This is the upper housing of a swivelling right-angle sight. Datum: where the axes cross; z toward the camera, eye at −x.

- Swivel, on z: journal 16.94 mm, flange and thrust washers 20.4 mm. Washers bear at z = 11.8 and 9.05, spacing ±0.02. A fixed plate passes at z = 12.8.
- Barrel, on x: collar seats at x = −25.6; male thread M22 × 0.5 reaches x = −21.8.
- Prism holder, inserted from the barrel's side: 21.2 mm flange against a shoulder at x = −20.1, then a 19.9 mm spigot. Its key, 2.4 mm wide, reaches 10.5 mm radius toward −z.
- Cover: meets at z = 4.4, outline 30.8 mm wide from x = −25.6 to 12.8, inner belly radius 13.8. Four M1.6 screws enter sideways at x = −14.6 and 0, z = 1.

The eyecup, 71 mm from z, may take 30 N along z. Dust and stray light stay out. 6,000 a year, at low cost.

Thin walls, a boss and lugs would be slow to mill at 6,000 a year, so I die-cast the body in A380 aluminium. Side walls are 1.5 mm with 1.5° of draft, and a slide forms the flat front face, which has none. The boss and the swivel's pad are cast solid, and both bores are machined.

Machining is kept to what must be true. The 17 mm swivel bore gives the journal 0.06 mm of play. Its two thrust faces, 2.75 mm apart, are cut in a thickened pad. The upper face lies in a 21 mm recess, 0.7 mm deep, that overlaps the fixed flange against light and dust.

The barrel boss is 6.8 mm long. It has the M22 × 0.5 thread, the holder's shoulder, a 20 mm seat and a 2.5 mm keyway that sets the prism's roll. Four lugs hang inside the cover and are tapped M1.6 from the sides. Black paint is masked off the machined seats. The top carries six shallow grooves.

CAD program (CadQuery, mm):

```python
"""Prism body."""

from math import cos, radians, sin, tan
import cadquery as cq

FINE = 0.5
SCREW_D = 1.6
LONG_SCREW_L = 5
DRAFT = 1.5
WALL, CAST_R = 1.5, 0.6
FRONT, BACK, TOP, SEAM, BELLY_R = -25.6, 7.5, 12.5, 4.4, 15.3
HALF_W = BELLY_R / cos(radians(DRAFT)) + SEAM * tan(radians(DRAFT))
NOSE, NOSE_HALF_W, NOSE_R = 12.8, 6.5, 6
BACK_R, FRONT_R, TOP_R, SHOULDER_R, SHOULDER_END, BLEND_END = 3, 0.6, 0.7, 3, -17.7, -14.4
GROOVE_X, GROOVE_Y, GROOVE_PITCH, GROOVE_L, GROOVE_W, GROOVE_DEPTH = -21.3, 8.7, 2.3, 5.6, 1, 0.4
COVER_SCREW_X, COVER_SCREW_Z = (-14.6, 0), 1
COVER_SCREW_Y = HALF_W - (SEAM - COVER_SCREW_Z) * tan(radians(DRAFT))
CEILING, BOSS_L, LUG_L, LUG_Y, LUG_BOTTOM, COVER_GAP = 10.1, 6.8, 4.6, 11, -1.3, 0.12
NECK_THREAD_D, NECK_TAP_DEPTH, NECK_BORE_DEPTH, SEAT_D = 22, 4.6, 5.5, 20
WELL_D = 21
WELL_DEPTH, SWIVEL_D, SWIVEL_L, PAD_D, PAD_STOCK = 0.7, 17, 2.75, 23, 0.35  # the swivel's bearing, faced at both ends
PAD_Z = TOP - WELL_DEPTH - SWIVEL_L
KEY_W, KEY_H, KEYWAY_R = 2.5, 0.5, 0.8
HOLDER_X = FRONT + NECK_BORE_DEPTH


def step(d, z0, z1, plane="XY", origin=(0, 0, 0)):
    """A round step, or a bore, about the plane's normal."""
    return cq.Workplane(plane, origin=origin).workplane(offset=z0).circle(d / 2).extrude(z1 - z0)


def body_plan(start, inset=0):
    """The outline at the seam, from x = start to the nose."""
    half = [(start - inset, HALF_W), (BACK, HALF_W), (NOSE, NOSE_HALF_W)]
    points = [(x, -y) for x, y in half] + half[::-1]
    plan = (
        cq.Sketch()
        .polygon(points + points[:1])
        .vertices(">>X[1]").fillet(BACK_R)
        .reset()
        .vertices(">X").fillet(NOSE_R)
        .reset()
    )
    outline = plan.wires().val().moved(cq.Location((0, 0, SEAM)))
    if inset:
        outline = outline.offset2D(-inset)[0]
    return cq.Workplane("XY", origin=(0, 0, SEAM)).add(outline).toPending()


def trough(inset):
    """The round belly with its drafted sides, as a bar along x."""
    r, a = BELLY_R - inset, radians(DRAFT)
    y, low = r / cos(a) + SEAM * tan(a), (r * cos(a), -r * sin(a))
    return (
        cq.Workplane("YZ", origin=(FRONT, 0, 0))
        .moveTo(-low[0], low[1])
        .lineTo(-y, SEAM)
        .lineTo(y, SEAM)
        .lineTo(*low)
        .threePointArc((0, -r), (-low[0], low[1]))
        .close()
        .extrude(-2 * FRONT)
    )


def body_room():
    """The hollow of the body, behind the barrel's boss."""
    return body_plan(FRONT + BOSS_L, WALL).extrude(CEILING - SEAM, taper=DRAFT)


def section(corner_r):
    """The cross-section above the seam, with its top corners rounded."""
    return (
        cq.Sketch()
        .trapezoid(2 * HALF_W, TOP - SEAM, 90 - DRAFT)
        .vertices(">Y")
        .fillet(corner_r)
        .reset()
    )


machined = True

# barrel boss, screw lugs and the swivel's pad
boss = (
    cq.Workplane("XY", origin=(FRONT, 0, CEILING))
    .rect(2 * BOSS_L + 2 * (CEILING - SEAM) * tan(radians(DRAFT)), 4 * HALF_W)
    .extrude(-CEILING - BELLY_R, taper=DRAFT)
)
lug_plan = (
    cq.Sketch()
    .push([(x, side * (LUG_Y + LUG_L)) for x in COVER_SCREW_X for side in (-1, 1)])
    .rect(LUG_L + 1, 2 * LUG_L)
    .reset()
    .vertices()
    .fillet(1)
    .reset()
)
lugs = (
    cq.Workplane("XY", origin=(0, 0, CEILING))
    .placeSketch(lug_plan)
    .extrude(LUG_BOTTOM - CEILING, taper=DRAFT)
)
pad_plan = (
    cq.Sketch()
    .circle(PAD_D / 2)
    .push([(PAD_D / 2 - LUG_L, 0)])
    .rect(PAD_D, 2 * HALF_W)
    .reset()
    .clean()
)
pad_h = CEILING - PAD_Z + PAD_STOCK
pad_top = pad_plan.wires().val().moved(cq.Location((0, 0, CEILING)))
pad_bottom = pad_top.offset2D(-pad_h * tan(radians(DRAFT)), "intersection")[0]
pad = cq.Solid.makeLoft([pad_top, pad_bottom.moved(cq.Location((0, 0, -pad_h)))])

room = (
    body_room()
    .cut(lugs.union(cq.Workplane(obj=pad)))
    .edges()
    .filter(lambda e: min(abs(e.Center().z - z) for z in (CEILING, PAD_Z - PAD_STOCK)) < 0.01)
    .fillet(CAST_R)
)
inner = boss.union(lugs).intersect(trough(WALL + COVER_GAP))

body = (
    body_plan(BLEND_END - 1)
    .extrude(TOP - SEAM, taper=DRAFT)
    .intersect(
        cq.Workplane("YZ", origin=(BLEND_END, 0, 0))
        .rect(4 * HALF_W, 4 * TOP)
        .extrude(NOSE - BLEND_END + 1)
    )
    .faces(">Z").edges("not <X").fillet(TOP_R)
)
shoulder_origin = (SHOULDER_END, 0, (SEAM + TOP) / 2)
shoulder = (
    cq.Workplane("YZ", origin=shoulder_origin)
    .placeSketch(
        section(SHOULDER_R),
        section(TOP_R).moved(cq.Location((0, 0, BLEND_END - SHOULDER_END))),
    )
    .loft(ruled=True)
)
front = (
    cq.Workplane("YZ", origin=shoulder_origin)
    .placeSketch(section(SHOULDER_R))
    .extrude(FRONT - SHOULDER_END)
)
body = (
    body.union(shoulder)
    .union(front)
    .faces("<X").edges("not <Z").fillet(FRONT_R)
    .cut(room)
    .union(inner)
)

grooves = (
    cq.Workplane("XY", origin=(0, 0, TOP))
    .pushPoints([(GROOVE_X, side * GROOVE_Y + i * GROOVE_PITCH) for side in (-1, 1) for i in (-1, 0, 1)])
    .slot2D(GROOVE_L, GROOVE_W)
    .extrude(-GROOVE_DEPTH)
)
body = body.cut(grooves)

if machined:
    body = (
        body.cut(step(WELL_D, TOP - WELL_DEPTH, TOP))
        .cut(step(SWIVEL_D, PAD_Z, TOP))
        .cut(step(WELL_D, PAD_Z - PAD_STOCK - CAST_R, PAD_Z))
    )
    for d, depth in (
        (NECK_THREAD_D, NECK_TAP_DEPTH),
        (NECK_THREAD_D - FINE, NECK_BORE_DEPTH),
        (SEAT_D, BOSS_L + 1),
    ):
        body = body.cut(step(d, 0, depth, "YZ", (FRONT, 0, 0)))
    keyway = (
        cq.Workplane("XY", origin=(HOLDER_X - KEYWAY_R + BOSS_L / 2, 0, KEY_H - SEAT_D / 2))
        .rect(BOSS_L, KEY_W)
        .extrude(-BELLY_R)
        .edges("|Z")
        .fillet(KEYWAY_R)
    )
    body = body.cut(keyway)
    for side in (-1, 1):
        screws = (
            cq.Workplane("XZ", origin=(0, side * COVER_SCREW_Y, COVER_SCREW_Z))
            .pushPoints([(x, 0) for x in COVER_SCREW_X])
            .circle(SCREW_D / 2)
            .extrude(side * LONG_SCREW_L)
        )
        body = body.cut(screws)

result = body
```
